Design the turning base of a robot's neck, 3,000 a year. Datum: its top face on the turning axis, y to the back, mm.

- Bearing: bore 30, from z = −14 to −21; its inner ring's face may be touched up to 32.6 across. A plate with four 2.9 mm screws at radius 12 (x = ±6, y = ±10.4) holds it from below.
- Drive: a 44-tooth, module 1 pinion, centre 44 away, teeth from z = −3.1 to −9.6, ratio 1 to 1.
- Neck arm: a channel 24 wide inside, floor at y = 28, with screws at x = ±7, z = 4.5 and 13.
- A cover is screwed on at x = ±27, z = 8.
- Fixed lugs, radius 33 to 43, top at z = −3.5, end the turn 65° each way.
- A cable plug 11.7 across passes through the middle.

The head is pushed with 100 N at z = 111 from any side. Of a 5 N m twist the gear takes 1.9, the lugs the rest.

Gear, spindle and arm seat must share one axis, so I mould them as one piece. Acetal suits the teeth and is stiff enough for the rest.

- Teeth: 1.9 N m at 22 mm is 86 N, or 86/(6.4 × 1 × 0.4) = 34 MPa, about half of acetal's yield.
- A hollow spindle fills the bearing, with twelve short ribs as its shoulder. A 16 mm hole in the top face passes the plug.
- A mast 16 mm high stands in the arm's channel. It lies outside the spindle, so two gussets run forward from it to over the spindle. Mast and gussets are 40 mm long at the root. A push from the front or back bends the gussets between mast and spindle, where they are 16 mm high and on average 2.2 mm thick. With 30 mm of the 2.5 mm top plate they have 4,650 mm⁴, and their top edge lies 12.8 mm from the neutral axis: 11,100 N mm × 12.8/4,650 = 31 MPa. A push from the side lifts one gusset and presses the other down with 11,100/20.7 = 536 N, at the mast's middle, 12 mm behind the spindle. That is 6,430 N mm on each instead of 5,550, or 35 MPa. Both are about half of acetal's yield. A diagonal push adds the two on one gusset: at worst √(5,550² + 6,430²) = 8,490 N mm, or 47 MPa. That is about 70% of the yield, so it holds, but with less to spare.
- A notch in the mast lets the cable by.
- A 3 mm tab with a rib below it meets the lugs at about 36 mm: 3.1 N m gives 86 N.

The mould parts at the top face, and one side core forms the mast's back.

CAD program (CadQuery, mm):

```python
"""Turntable. Built from its top face: gear and hollow spindle below, and the mast that the neck arm grips above."""

import math
import cadquery as cq

DRAFT, RIB_DRAFT = 1, 0.6
BOSS, PILOT, CLEAR = 6, 2.3, 3.2  # for 2.9 mm thread-forming screws
PRESS = 0.08  # the spindle is this much wider than the bearing's bore
DECK_Z = 203.5
PAN_BORE = 30
PAN_WIDTH = 7
PAN_INNER_LAND = 32.6
SPINDLE_SCREW_R = 12
CABLE_BORE = 16
TABLE_Z, TABLE_R, TABLE_T = 224.5, 34, 2.5
MODULE, TEETH, BACKLASH, GEAR_W, GEAR_BORE = 1, 44, 0.25, 7, 37
STOP_END = 39
STOP_T = 3
MAST_H, MAST_DEPTH, MAST_WALL, MAST_SCREW_X, MAST_ROWS = 16, 10.5, 2, 7, (4.5, 13)
MAST_NOTCH_W, MAST_NOTCH_Z = 6, 6.5  # for the harness
GUSSET_T, GUSSET_KNEE, GUSSET_END, GUSSET_SLOPE = 2.4, 8, -12, 35
COLLAR_SCREW_X = 27
COLLAR_SEAT = 8
ARM_BACK = 30
ARM_FLOOR = 2
CHANNEL_FOOT = 12


def sin(angle):
    return math.sin(math.radians(angle))


def cos(angle):
    return math.cos(math.radians(angle))


def tan(angle):
    return math.tan(math.radians(angle))


def ring_of(radius, angles):
    return [(radius * cos(a), radius * sin(a)) for a in angles]


SPINDLE_SCREWS = ring_of(SPINDLE_SCREW_R, (60, 120, 240, 300))
COLLAR_SCREWS = [(side * COLLAR_SCREW_X, 0) for side in (-1, 1)]
MAST_SCREWS = [(side * MAST_SCREW_X, z) for side in (-1, 1) for z in MAST_ROWS]
XY = cq.Plane.named("XY")
REARWARD = cq.Plane((0, 0, 0), (-1, 0, 0), (0, 1, 0))  # z to the back, y up


def boss(spots, z0, z1, d, draft=DRAFT, on=XY):
    root = d / 2 + abs(z1 - z0) * tan(draft)
    return cq.Workplane(on).workplane(offset=z0).pushPoints(spots).circle(root).extrude(z1 - z0, taper=draft)


def hole(spots, z0, z1, d, draft=0, on=XY):
    return boss(spots, z0, z1, d, draft, on)


def pilot(spots, z0, z1, d=PILOT, on=XY):
    """A cored hole for a thread-forming screw, which measures d at its mouth."""
    return hole(spots, z0, z1, d - 2 * abs(z1 - z0) * tan(RIB_DRAFT), RIB_DRAFT, on)


def block(spot, z0, z1, w, h, draft=DRAFT, on=XY, turn=0):
    flare = abs(z1 - z0) * tan(draft)
    return (
        cq.Workplane(on)
        .transformed(rotate=(0, 0, turn), offset=(spot[0], spot[1], z0))
        .rect(w + 2 * flare, h + 2 * flare)
        .extrude(z1 - z0, taper=draft)
    )


def rib(a, b, z0, z1, root):
    dx, dy = b[0] - a[0], b[1] - a[1]
    middle = (a[0] + dx / 2, a[1] + dy / 2)
    width = root - 2 * abs(z1 - z0) * tan(RIB_DRAFT)
    return block(middle, z0, z1, math.hypot(dx, dy), width, RIB_DRAFT, turn=math.degrees(math.atan2(dy, dx)))


def beyond(plane):
    """All that lies on the plane's far side, for trimming."""
    return cq.Workplane(plane).rect(200, 200).extrude(100)


def gear(z0, z1):
    """Involute teeth of 20 degrees; one tooth points along x."""
    pitch = MODULE * TEETH / 2
    base, tip, root = pitch * cos(20), pitch + MODULE, pitch - 1.25 * MODULE

    def involute(radius):
        angle = math.acos(base / radius)
        return math.degrees(math.tan(angle) - angle)

    half = 90 / TEETH - math.degrees(BACKLASH / 4 / pitch) + involute(pitch)
    outline = cq.Workplane("XY", origin=(0, 0, z0)).moveTo(*ring_of(root, [involute(root) - half])[0])
    for k in range(TEETH):
        middle = 360 * k / TEETH
        rise, fall = (
            [ring_of(r, [middle + side * (half - involute(r))])[0] for r in (root, pitch, tip)]
            for side in (-1, 1)
        )
        outline = outline.threePointArc(rise[1], rise[2]).lineTo(*fall[2]).threePointArc(fall[1], fall[0])
        if k < TEETH - 1:
            outline = outline.lineTo(*ring_of(root, [middle + 360 / TEETH - half + involute(root)])[0])
    return outline.close().extrude(z1 - z0)


MAST_BACK, MAST_X = ARM_BACK - ARM_FLOOR, CHANNEL_FOOT - 0.25
MAST_FRONT = MAST_BACK - MAST_DEPTH

shoulder, end = DECK_Z + PAN_WIDTH - TABLE_Z, DECK_Z - TABLE_Z

flare = MAST_H * tan(RIB_DRAFT)
mast = (
    block((0, MAST_BACK), 0, MAST_H, 2 * (MAST_X - flare), 2 * MAST_DEPTH, RIB_DRAFT)
    .cut(beyond(cq.Plane((0, MAST_BACK, 0), (-1, 0, 0), (0, 1, 0))))
    .faces(">Y")
    .edges("<X or >X")
    .chamfer(1.4)
    .cut(block((0, MAST_H), MAST_BACK, MAST_FRONT + MAST_WALL, 2 * (MAST_X - MAST_WALL - 0.4), 2 * (MAST_H - 0.3), on=REARWARD))
    .cut(block((0, MAST_FRONT), MAST_H, MAST_NOTCH_Z, MAST_NOTCH_W, 3 * MAST_WALL))
    .union(boss(MAST_SCREWS, MAST_FRONT + MAST_WALL, MAST_BACK, BOSS - 0.6, on=REARWARD))
    .cut(pilot(MAST_SCREWS, MAST_BACK, MAST_FRONT + MAST_WALL, on=REARWARD))
)

# they carry a push on the head from the mast to the spindle
x = MAST_X - GUSSET_T / 2 - 0.2
gussets = (
    rib((x, GUSSET_END), (x, MAST_FRONT + 1), 0, MAST_H, GUSSET_T)
    .cut(beyond(cq.Plane((0, GUSSET_KNEE, MAST_H), (1, 0, 0), (0, -sin(GUSSET_SLOPE), cos(GUSSET_SLOPE)))))
    .mirror("YZ", union=True)
)

table = (
    cq.Workplane("XY")
    .circle(TABLE_R)
    .extrude(-TABLE_T)
    .union(cq.Workplane("XY").center(0, STOP_END / 2).rect(STOP_T, STOP_END).extrude(-TABLE_T))
    .union(rib((0, TABLE_R - 5), (0, STOP_END - 0.2), -TABLE_T, -TABLE_T - 5, STOP_T))  # meets the deck's stop lugs
    .union(gear(-TABLE_T, -TABLE_T - GEAR_W))
    .cut(hole([(0, 0)], -TABLE_T - GEAR_W, -TABLE_T, GEAR_BORE, DRAFT))
    .union(boss([(0, 0)], -TABLE_T, shoulder, PAN_BORE + PRESS))
)
for a, b in zip(ring_of(PAN_BORE / 2 - 1, range(0, 360, 30)), ring_of(PAN_INNER_LAND / 2, range(0, 360, 30))):
    table = table.union(rib(a, b, -TABLE_T, shoulder, 2))  # shoulders for the inner ring
table = (
    table.union(boss([(0, 0)], shoulder, end + 0.5, PAN_BORE + PRESS, 0))
    .union(boss([(0, 0)], end + 0.5, end, PAN_BORE + PRESS - tan(30), 30))
    .cut(hole([(0, 0)], end, -TABLE_T, PAN_BORE - 2 * TABLE_T, RIB_DRAFT))
    .union(boss(SPINDLE_SCREWS, -TABLE_T, end, BOSS - 0.4, RIB_DRAFT))
    .cut(pilot(SPINDLE_SCREWS, end, end + 9))
    .cut(hole(SPINDLE_SCREWS, 0, end + 11, CLEAR, RIB_DRAFT))
    .cut(hole([(0, 0)], 0, -TABLE_T, CABLE_BORE))
    .union(boss(COLLAR_SCREWS, 0, COLLAR_SEAT, BOSS))
    .cut(pilot(COLLAR_SCREWS, COLLAR_SEAT, -0.5))
    .union(mast)
    .union(gussets)
)

result = table
```
